An unpressurised drinks boiler, full to its lid, breathes through a hose to a tank above. A short connection joins lid and hose. Heights are from the lid's underside.

- Lid: stainless steel 304, 1.9 mm thick, with a 10.15 mm hole.
- No air may stay trapped under the lid.
- Hose: silicone, 8 mm bore, 11 mm outside. It comes straight down, is pushed on by hand for 17 mm, and ends at 19 mm. A spring band clamp 6 mm wide holds it.
- Water and steam up to 95 °C, about 0.02 bar; descaling acid at times.
- The joint to the lid must stay tight for the boiler's life.
- Needed: 4,000 a year.

Acid, steam and a 304 lid call for the same steel, so that the stub can be welded in and no seal is needed. I saw it from 10 mm tube with a 1.5 mm wall and turn only the hose end.

It is 36 mm long. Its lower end sits flush with the lid's underside: if it reached further down, air would stay trapped around it. The plain 10 mm length fits the 10.15 mm hole closely enough for a clean weld.

The top tapers from 8 mm, where the hose starts easily, to a barb of 9.4 mm. Behind the barb the neck is 8.6 mm over 11.5 mm, long enough for the 6 mm clamp to close on. A step back up to full diameter begins 18 mm from the top and shows how far to push the hose.

The 7 mm bore runs through unchanged and leaves 0.8 mm of wall at the neck and 0.5 mm at the tip, ample at 0.02 bar.

CAD program (CadQuery, mm):

```python
"""Vent stub."""

import cadquery as cq

TUBE_D = 10
TUBE_WALL = 1.5
VENT_L = 36
TUBE_BARB = [(4, 0), (4.7, 5), (4.7, 5.5), (4.3, 6.5), (4.3, 18), (TUBE_D / 2, 19)]  # radius, and distance from the tube's end

length = VENT_L

bore = TUBE_D / 2 - TUBE_WALL
tube = (
    cq.Workplane("XZ")
    .polyline([(TUBE_D / 2, 0), (bore, 0), (bore, length), *[(r, length - down) for r, down in TUBE_BARB]])
    .close()
    .revolve(360, (0, 0, 0), (0, 1, 0))
)

result = tube
```
